- Crossbeam of a vacuum glass lifter. It carries two sliding suction cups and serves as the vacuum reservoir, at least 4 L.
- Datum: its centre; x runs along it.
- Cup clamps slide from x 250 to 645 on both sides and squeeze it from above and below with about 1 kN.
- Stop screws, M6 in 9 mm inserts, stand in the front face at x ±695.
- Airtight plates close it at x ±683; plastic plugs reach 12 mm into the ends.
- Ports with 11.8 mm spigots: on top at x ±18, below at x 0.
- A bolted clamp holds it at x ±42.
- Each cup loads it with 368 N, acting 99 mm behind its axis. Vacuum is 0.8 bar.
- Yearly need: 150.

Volume sets the size here. Square tube 60 x 60 x 2 gives 56² × 1,366 mm = 4.3 L between the closing plates, and its flat faces guide the clamps without machining.

With a cup at 645 mm, the moment at the bolted clamp is 368 × 603 = 222 N·m, or 26 MPa. The atmosphere bends each 56 mm wall to about 31 MPa. Stainless 304 needs no paint, which sliding clamps would scrape off, and cannot rust inside where no one sees it.

The tube is sawn to 1,440 mm and drilled in a jig. Three 12 mm holes locate the port spigots. The 9 mm holes for the stop inserts lie outboard of the closing plates, so they cannot leak, and the ends run far enough past them for the plugs.

The part in CadQuery (millimetres):

```python
"""Beam."""

import cadquery as cq

SIDES = (-1, 1)
BEAM_L = 1440
BEAM_W = 60
BEAM_WALL = 2
BEAM_R = 4
STOP_X = 695
RIVET_NUT_D = 9
BOSS_X = 18
BOSS_HOLE = 12

BEAM_PORTS = [(s * BOSS_X, 0) for s in SIDES]
BEAM_STOPS = [(s * STOP_X, 0) for s in SIDES]

inside_w = BEAM_W - 2 * BEAM_WALL
inside = cq.Workplane("XY").box(BEAM_L, inside_w, inside_w).edges("|X").fillet(BEAM_R - BEAM_WALL)

beam = cq.Workplane("XY").box(BEAM_L, BEAM_W, BEAM_W).edges("|X").fillet(BEAM_R).cut(inside)

# ports: two in the top wall, one in the bottom
beam = (
    beam.copyWorkplane(cq.Workplane("XY", origin=(0, 0, BEAM_W / 2)))
    .pushPoints(BEAM_PORTS)
    .circle(BOSS_HOLE / 2)
    .cutBlind(-BEAM_WALL)
    .copyWorkplane(cq.Workplane("XY", origin=(0, 0, -BEAM_W / 2)))
    .circle(BOSS_HOLE / 2)
    .cutBlind(BEAM_WALL)
)

# stops: rivet nut holes in the front wall
beam = (
    beam.copyWorkplane(cq.Workplane("XZ", origin=(0, -BEAM_W / 2, 0)))
    .pushPoints(BEAM_STOPS)
    .circle(RIVET_NUT_D / 2)
    .cutBlind(-BEAM_WALL)
)

result = beam
```
